One pinion moves both fingers of a robot's gripper through a pair of these, which should be identical: 100 a year. The pinion has 20 teeth of module 0.5, 20°, and 5.5 mm face width. Measured from its axis, each slideway runs from 4.45 to 11.55 mm to one side and is 6.1 mm deep and 82 mm long; its middle lies 3.93 mm along from the pinion. A plate covers both slideways, slotted only where the fingers' feet pass. Each finger travels 25 mm, from 1 mm off the slideway's middle outward, and is held by two M2.5 screws, 3 and 10 mm behind its inner face and 8.6 mm from the pinion's axis line. The drive pushes each piece with 100 N, or 300 N when stalled; if one finger is blocked alone, its piece takes both shares, 600 N. Gripping with 70 N, 29 mm above, tries to tilt the piece.

Small teeth with a stall load want steel. At 600 N, with one finger blocked, a tooth of module 0.5 and 5.5 mm width sees about 460 MPa. 42CrMo4 bears that if it is bought quenched and tempered, with a yield point of about 900 MPa, and it wears slowly against the pinion. The bar is milled to 7 × 6 mm, 0.05 mm clear of the slideway's sides, and then the teeth are cut.

The length comes from using one piece on both sides. The pinion stands off the slideway's middle, so one finger uses the teeth from 3 mm behind its inner face to 22 in front, and the other from 5 to 30 in front. 27 gaps cover both, and the rack runs 35 mm forward and 13 back, 48 in all. The offset is a whole number of half pitches, so the same teeth mesh on either side.

That length also resists tilting: 70 N × 29 mm over 48 mm is only 42 N at each end. Two M2.5 threads go right through behind the teeth.

The model, in build123d:

```python
"""Rack. x = 0 on the finger's inner face, +x behind it; y = 0 on the pinion's axis; the slideway's floor is at z = 180.4."""

import math
from build123d import *

RACK_MODULE = 0.5
PINION_TEETH = 20
BACKLASH = 0.06
RACK_PITCH, PINION_R = math.pi * RACK_MODULE, RACK_MODULE * PINION_TEETH / 2
RAIL_X = -2.5 * RACK_PITCH  # the rail's middle: half pitches off the pinion, so that both racks are alike
RAIL_FLOOR = 180.4
SLIDE = 0.05
RACK_L, RACK_BACK, RACK_T, RACK_GAPS = 48, 11.5, 6, range(-9, 18)
JAW = 22
PAD_T = 1
FINGER_FOOT = 13
FINGER_HOLES = [(3, 8.6), (10, 8.6)]


def down(z):
    """A level plane at height z that looks up."""
    return Plane.XY.offset(z)


def drill(plane, points, d, start, end):
    """Round holes at points of a plane, between two heights above it."""
    with Locations(*[plane.location * Pos(*p, (start + end) / 2) for p in points]):
        Cylinder(d / 2, abs(end - start), mode=Mode.SUBTRACT)


def block(x, y, z, mode=Mode.ADD):
    """A box between pairs of coordinates."""
    with Locations((sum(x) / 2, sum(y) / 2, sum(z) / 2)):
        Box(abs(x[1] - x[0]), abs(y[1] - y[0]), abs(z[1] - z[0]), mode=mode)


XY = Plane.XY
FINGER_X = RAIL_X + JAW + PAD_T
RACK_GAP_X = [n * RACK_PITCH - FINGER_X for n in RACK_GAPS]
RACK_FROM = RAIL_FLOOR + SLIDE

tips, root, lean = PINION_R - RACK_MODULE, PINION_R + 1.25 * RACK_MODULE, math.tan(math.radians(20))
half = lambda y: (RACK_PITCH + BACKLASH) / 4 - (y - PINION_R) * lean
with BuildPart() as rack:
    block((FINGER_FOOT - RACK_L, FINGER_FOOT), (tips, RACK_BACK), (RACK_FROM, RACK_FROM + RACK_T))
    with BuildSketch(down(RACK_FROM)):
        with Locations(*[(x, 0) for x in RACK_GAP_X]):
            Polygon((-half(tips), tips), (half(tips), tips), (half(root), root), (-half(root), root), align=None)
    extrude(amount=RACK_T, mode=Mode.SUBTRACT)
    drill(XY, FINGER_HOLES, 2.5, RACK_FROM, RACK_FROM + RACK_T)

result = rack.part
```
